At the tip of each drone arm a housing must join motor and tube; 360 a year. Datum is the point where the motor's axis crosses the tube's. The carbon tube is 28 mm outside, ends 35 mm short of the datum and has a 3 mm pin hole on top, 55 mm from it, which sets the motor upright. The motor stands on a 66 mm aluminium disc. The disc has a pilot of 60.7 × 1.5 mm underneath, whose face lies 14 mm above datum, and three M3 taps on a 25 mm radius, the first pointing outward. A speed controller, 26 × 34 × 12 mm, hangs under the disc. A 60 mm cover closes the bottom, 15 mm below datum. Thrust peaks at 56 N and torque at 1.4 N m, in rain and vibration. The power lead comes out of the tube.

A hollow shape with a sleeve at its side would need a mould with slides, so I print it in PA12, with the layers along the sleeve.

The sleeve holds 65 mm of tube in a 28.1 mm bore. At its mouth the thrust makes 56 N × 100 mm = 5.6 N m, which over 65 mm is a couple of only about 86 N. Epoxy carries it. The sleeve is slit, and two M3 screws through ears draw it tight. A 3 mm hole takes the clocking pin.

The body is 66 mm outside with a 61 mm bore, so the disc's pilot drops in and the controller has room. Its rim swells to 76 mm. Nylon creeps under a tight screw, so three posts have 5.2 mm holes for metal sleeves that take the disc screws' preload. A 20 mm passage brings the lead in.

The model, in build123d:

```python
"""Motor pod. A pin sets the motor upright on the tube; two screws draw the slit sleeve tight, and epoxy seals it."""

import math
from build123d import *

CENTRE = [(0, 0)]


def ring(radius, count, start=0):
    return [(radius * math.cos(a), radius * math.sin(a)) for a in (math.radians(start + 360 * k / count) for k in range(count))]


CLEAR = {2: 2.4, 2.5: 2.9, 3: 3.4, 4: 4.5}
LEAD_IN = 0.4
ARM_L = 559
TUBE_D = 28
TUBE_FROM = 62
TUBE_L = 462
ARM_PIN = (3, 6)
POD_PIN_AT = 504
PLUG_D = 20
POD_D, POD_RIM_D, POD_BORE, POD_BOTTOM, POD_COVER_D = 66, 76, 61, -15, 60
SLEEVE_D, SLEEVE_L, NECK_D, NECK_L = 36, 80, 33, 100
CLAMP_D, CLAMP_W, CLAMP_GAP, CLAMP_SPAN, CLAMP_H = 39, 8, 1.5, 52, 11
CLAMP_X = -SLEEVE_L - CLAMP_W / 2
CLAMP_SCREWS = [(CLAMP_X, 22.3), (CLAMP_X, -22.3)]
SEAT_Z = 14
SEAT_PILOT = 1.5
POD_SCREWS, POD_SLEEVE = ring(25, 3), (5, 3.2, 30)  # metal sleeves take the screws' preload
UPRIGHT = Rot(90, 0, 0)
HUB = Location()


def rod(d, z0, z1, spots=CENTRE, on=HUB, mode=Mode.ADD):
    with Locations(*[on * Pos(x, y, (z0 + z1) / 2) for x, y in spots]):
        Cylinder(d / 2, abs(z1 - z0), mode=mode)


def hole(d, z0, z1, spots=CENTRE, on=HUB):
    rod(d, z0, z1, spots, on, Mode.SUBTRACT)


def lead_in(d, z, on=HUB):
    """Chamfers the mouth of a bore that opens upward at z."""
    with Locations(on * Pos(0, 0, z - LEAD_IN)):
        Cone(d / 2 - LEAD_IN, d / 2 + LEAD_IN, 2 * LEAD_IN, mode=Mode.SUBTRACT)


def slab(width, length, z0, z1, spots=CENTRE, r=0, on=HUB, mode=Mode.ADD):
    with BuildSketch(Plane(on).offset(z0)) as outline:
        with Locations(*spots):
            RectangleRounded(width, length, r) if r else Rectangle(width, length)
    extrude(outline.sketch, z1 - z0, dir=Plane(on).z_dir, mode=mode)


def pocket(width, length, z0, z1, spots=CENTRE, r=0, on=HUB):
    slab(width, length, z0, z1, spots, r, on, Mode.SUBTRACT)


def section(points, z, r=0, on=HUB):
    with BuildSketch(Plane(on).offset(z)) as outline:
        Polygon(*points, align=None)
        if r:
            fillet(outline.vertices(), r)
    return outline.sketch


def turned(profile, on=HUB, mode=Mode.ADD):
    revolve(section(profile, 0, on=on * UPRIGHT), Axis(on.position, Plane(on).z_dir), mode=mode)


r, rim, inward = POD_D / 2, POD_RIM_D / 2, Rot(0, -90, 0)
top, tube_end = SEAT_Z + SEAT_PILOT, ARM_L - TUBE_FROM - TUBE_L
with BuildPart() as pod:
    turned([(0, POD_BOTTOM), (POD_COVER_D / 2 + 1, POD_BOTTOM), (rim - 1, -9), (rim, -7), (rim, -5), (r + 1, -1), (r, 3), (r, top), (0, top)])
    turned([(0, 20), (SLEEVE_D / 2, 20), (SLEEVE_D / 2, SLEEVE_L), (NECK_D / 2, SLEEVE_L), (NECK_D / 2, NECK_L - 1), (NECK_D / 2 - 1, NECK_L), (0, NECK_L)], inward)
    rod(CLAMP_D, SLEEVE_L, SLEEVE_L + CLAMP_W, on=inward)
    slab(CLAMP_W, CLAMP_SPAN, -CLAMP_H / 2, CLAMP_H / 2, [(CLAMP_X, 0)], r=2)
    hole(CLEAR[3], -CLAMP_H, CLAMP_H, CLAMP_SCREWS)
    hole(POD_D + 0.6, top, SLEEVE_D)
    hole(POD_COVER_D + 0.6, -SLEEVE_D, POD_BOTTOM)
    turned([(0, POD_BOTTOM), (POD_COVER_D / 2 - 3, POD_BOTTOM), (POD_BORE / 2 + 3, -7), (POD_BORE / 2, 0), (POD_BORE / 2, top), (0, top)], mode=Mode.SUBTRACT)
    for k in range(len(POD_SCREWS)):
        slab(10, 9, POD_BOTTOM, SEAT_Z, [(25.9, 0)], r=3, on=Rot(0, 0, 120 * k))
    hole(POD_SLEEVE[0] + 0.2, POD_BOTTOM, top, POD_SCREWS)
    hole(ARM_PIN[0], 0, SLEEVE_D, [(POD_PIN_AT - ARM_L, 0)])
    hole(TUBE_D + 0.1, tube_end, NECK_L, on=inward)
    lead_in(TUBE_D + 0.1, NECK_L, inward)
    hole(PLUG_D, 20, tube_end, on=inward)
    pocket(CLAMP_GAP, 2 * SLEEVE_D, tube_end + 8, NECK_L, on=inward)

result = pod.part
```
